The rotor of a small servo motor carries its magnets in three rows, end to end. Each row needs a steel core that closes the magnetic circuit, 3,000 cores a year.

- Shaft: seat 22.03 in diameter and 87 long for all three. A key 4 wide stands 1.5 out of it at 0°. It reaches into every row.
- Magnets: ten a row, 11 wide, 28.8 long, 4 thick, with flat undersides. They are bonded on. Over them the rotor must measure 46.6.
- Each row's magnets must sit 2° further round than the row before, to smooth the torque. I would like one core for all rows.

A row passes 6 N m at peak. The rotor runs at up to 6,000 rpm and above 100 °C. Magnets must find their places without a fixture.

Ten flats, ribs and keyways would take long to mill, but a press makes them all in one stroke. So the core is pressed from iron powder and sintered. Only the bore is ground.

Each core is 29 long. The flats are 38.6 apart, and two 4 mm magnets bring that to 46.6. Ribs 0.87 high at the pockets' sides leave pockets 11.1 wide, so each magnet finds its place with 0.1 of play.

The stagger comes from three keyways, 110° apart. That is three pole pitches of 36° plus 2°. Each row takes the key in the next keyway, and one core serves all three. But all three must face the same way. A core turned end for end still fits the key, with its magnets 4° out, and its keyways look the same from both ends. So one end face has a pressed dot, 2 wide and 0.3 deep, midway between bore and flats at the first keyway. Every core goes onto the shaft with its dot up.

The bore is 22.00 on a 22.03 seat. This shrink fit carries the 6 N m with a wide margin, so the key only sets the angle. The keyway is 1.8 deep and clears the key by 0.3. Chamfered bore ends help the hot core onto the shaft.

The part in FreeCAD (millimetres):

```python
"""Rotor core. One row: ribs place the ten magnets. Each row takes the key in another of the three keyways, which sets the stagger."""

import math

import FreeCAD as App
import Part
from FreeCAD import Vector

LEAD = 0.5
POLES, ROWS, ROW_L, STAGGER = 10, 3, 29, 2  # three rows, each turned by a third of the cogging period
CORE_BORE, CORE_FLATS, CORE_RIBS, POCKET_PLAY, PUNCH_LAND = 22, 38.6, 41.8, 0.1, 0.2
MAGNET_W = 11
MAGNET_T = 4
KEY_W = 4
KEYWAY_DEPTH = 1.8
DOT_D, DOT_DEPTH = 2, 0.3  # tells the core's two ends apart
ROW_TURN = 3 * 360 / POLES + STAGGER

ORIGIN, Z = Vector(0, 0, 0), Vector(0, 0, 1)


def upright_edges(shape):
    return [e for e in shape.Edges if e.BoundBox.ZLength > ROW_L / 2]


CORE_MOUTH = [(0, 0), (CORE_BORE / 2 + PUNCH_LAND + 2 * LEAD, 0), (CORE_BORE / 2 + PUNCH_LAND, LEAD), (CORE_BORE / 2, LEAD)]
CORE_HOLLOW = CORE_MOUTH + [(r, ROW_L - z) for r, z in CORE_MOUTH[::-1]]


def core_body():
    corner_r = CORE_RIBS / 2 / math.cos(math.pi / POLES)
    corners = [
        Vector(corner_r * math.cos(2 * math.pi * i / POLES), corner_r * math.sin(2 * math.pi * i / POLES), 0)
        for i in range(POLES)
    ]
    body = Part.Face(Part.makePolygon(corners + corners[:1])).extrude(Vector(0, 0, ROW_L))
    pocket_w = MAGNET_W + POCKET_PLAY
    pocket = Part.makeBox(MAGNET_T, pocket_w, ROW_L, Vector(CORE_FLATS / 2, -pocket_w / 2, 0))
    body = body.cut([pocket.rotated(ORIGIN, Z, i * 360 / POLES) for i in range(POLES)])
    return body.makeFillet(0.25, upright_edges(body))


def keyways():
    width = KEY_W + 0.03
    way = Part.makeBox(CORE_BORE / 2 + KEYWAY_DEPTH, width, ROW_L, Vector(0, -width / 2, 0))
    way = way.makeFillet(0.25, [e for e in upright_edges(way) if e.CenterOfMass.x > CORE_BORE / 2])
    return [way.rotated(ORIGIN, Z, -i * ROW_TURN) for i in range(ROWS)]


profile = [Vector(r, 0, z) for r, z in CORE_HOLLOW]
hollow = Part.Face(Part.makePolygon(profile + profile[:1])).revolve(ORIGIN, Z, 360)

core = core_body().cut(hollow)
for way in keyways():
    core = core.cut(way)

# the dot, at the first keyway; its sides slope to free the punch
dot = Part.makeCone(DOT_D / 2 - DOT_DEPTH, DOT_D / 2, DOT_DEPTH, Vector((CORE_BORE + CORE_FLATS) / 4, 0, ROW_L - DOT_DEPTH))
core = core.cut(dot)

result = core
Part.show(result)
```
